- One of ten removable plates that form the work face of a slotted welding table.
- Datum: plate centre; x across, y along.
- Fixture tooling: holes of 15.875 to 15.925 mm, pitch 50.8 mm, through 16 mm, entered from either face. Top about 965 mm deep.
- Plates repeat every 203.2 mm in x. The gaps are clamp slots, at least 45 mm wide, and the hole grid must continue across them.
- Supports, 95 x 25 mm, at y = ±127 and ±381. Each takes two M10 button-head screws at x = ±25.4, heads 17.5 mm across and 5.5 high, tightened to 30 N m. No head may stand proud.
- Locating bushes, 21.98 mm across and 3.5 high, rise from the supports at x = -25.4, y = ±381.
- Load 1,960 N, spread. Spatter; the plate may be 50 K warmer than its supports.
- A worn face must be renewable without new parts. At most 20 kg.
- 5,000 a year.

Three columns of 19 holes, with half a grid step outside them, give 152.4 x 965.2 mm. The slots are then 50.8 mm wide, and the grid runs on from plate to plate. Mass is 16.7 kg.

To renew the face, the plate is turned over, so every screw position is recessed alike on both sides: 22 mm across and 4 deep for a bush, then 18.5 mm to a depth of 5.7 for the head. That leaves a 4.6 mm web. At 15 kN a screw, its shear is 15,000/(π x 18.5 x 4.6) = 56 MPa.

Fifty kelvin adds 0.44 mm between the bushes. The recesses at y = +381 are therefore 23 mm long, with 0.51 mm free each way, while their width still locates the plate.

The material is C45. All milling, drilling and reaming comes before nitriding, which gives both faces a hard skin. Holes and edges are chamfered on both faces.

CAD program (build123d, mm):

```python
"""Top plate."""

from build123d import *

GRID, FIXTURE_D, COLUMNS, ROWS = 50.8, 15.9, 3, 19
PLATE_W, PLATE_L, PLATE_T = COLUMNS * GRID, ROWS * GRID, 16
EDGE_CHAMFER, HOLE_CHAMFER = 1, 0.75
RAILS, RAIL_PITCH = 4, 5 * GRID
MOUNT_D = 11
BUSH_D, BUSH_DEPTH = 22, 4
BUSH_SLOT = 23  # the recesses at one end are oblong, so that a warm plate still goes on
BUSH_SLOT_TOL = 0.025  # plus or minus on their milled width, which is never under the round ones'
BUSH_SLOT_W = BUSH_D + BUSH_SLOT_TOL
HEAD_ROOM_D, HEAD_ROOM_DEPTH = 18.5, 5.7  # alike in both faces, so that a plate turns over
RAIL_YS = [(i - (RAILS - 1) / 2) * RAIL_PITCH for i in range(RAILS)]
MOUNT_XS = [-GRID / 2, GRID / 2]
ROUND_MOUNTS = [(x, y) for y in RAIL_YS[:-1] for x in MOUNT_XS]
OBLONG_MOUNTS = [(x, RAIL_YS[-1]) for x in MOUNT_XS]
ON_BASE = (Align.CENTER, Align.CENTER, Align.MIN)

with BuildPart() as plate:
    Box(PLATE_W, PLATE_L, PLATE_T, align=ON_BASE)
    chamfer(plate.edges().filter_by(Axis.Z, reverse=True), EDGE_CHAMFER)
    with BuildSketch() as outline:
        Rectangle(PLATE_W, PLATE_L)
        chamfer(outline.vertices(), EDGE_CHAMFER)
    extrude(amount=PLATE_T, mode=Mode.INTERSECT)
    faces = Plane.XY.offset(PLATE_T), Plane.XY.rotated((0, 180, 0))
    with Locations(*faces):
        with GridLocations(GRID, GRID, COLUMNS, ROWS):
            CounterSinkHole(FIXTURE_D / 2, FIXTURE_D / 2 + HOLE_CHAMFER, PLATE_T, 90)
        with Locations(ROUND_MOUNTS + OBLONG_MOUNTS):
            CounterBoreHole(MOUNT_D / 2, HEAD_ROOM_D / 2, HEAD_ROOM_DEPTH, PLATE_T)
            CounterSinkHole(HEAD_ROOM_D / 2, BUSH_D / 2 + HOLE_CHAMFER, BUSH_DEPTH, 90)
    with BuildSketch(*faces):
        with Locations(ROUND_MOUNTS):
            Circle(BUSH_D / 2)
        with Locations(OBLONG_MOUNTS):
            SlotOverall(BUSH_SLOT, BUSH_SLOT_W, rotation=90)
    extrude(amount=-BUSH_DEPTH, mode=Mode.SUBTRACT)

result = plate.part
```
